- Keeps two ball bearings apart on the pivot of a force-feedback arm that must turn without play.
- Both bearings are 608 (8 x 22 x 7 mm) in one straight 22 mm seat. From the seat's shoulder, the first lies at 0 to 7 mm and the second at 18 to 25 mm; a circlip follows.
- A wave washer presses the inner rings toward each other with 90 N. The outer rings have to pass that force through this part.
- The inner rings and an 8 mm shaft turn inside it. The open face of the outer ring begins at about 18.8 mm diameter.
- The part goes in by hand between the bearings.
- Three in each machine, 75 a year; indoors, dry.

The distance between the bearings fixes the length at 11 mm; the two faces must be parallel, or they would tilt the outer rings. A plain ring turned from 6061-T6 bar does this. It is bored and parted in one chucking, and the parted end is then faced in a collet.

The outside is 21.8 mm, which leaves 0.1 mm all round, so the ring drops into the seat and does not disturb how the bearings sit. The bore is 19 mm. It touches only the outer rings' rims and stays clear of shields, inner rings and shaft.

The wall is then 1.4 mm. Its section of 90 mm² carries 90 N at 1 MPa, so steel would bring only weight.

The part in build123d (millimetres):

```python
"""Bearing spacer, on the pivot's axis. The shoulder of the bearings' seat is at z = 27."""

from build123d import *

FROM_ZERO = (Align.CENTER, Align.CENTER, Align.MIN)


def disc(d, z0, z1, mode=Mode.ADD, at=(0, 0)):
    with Locations((at[0], at[1], z0)):
        Cylinder(d / 2, z1 - z0, align=FROM_ZERO, mode=mode)


BEARING_D = 22
BEARING_W = 7
BEARING_Z = (27, 45)
BEARING_SHOULDER = 1.5

with BuildPart() as spacer:
    disc(BEARING_D - 0.2, BEARING_Z[0] + BEARING_W, BEARING_Z[1])
    disc(BEARING_D - 2 * BEARING_SHOULDER, *BEARING_Z, Mode.SUBTRACT)

result = spacer.part
```
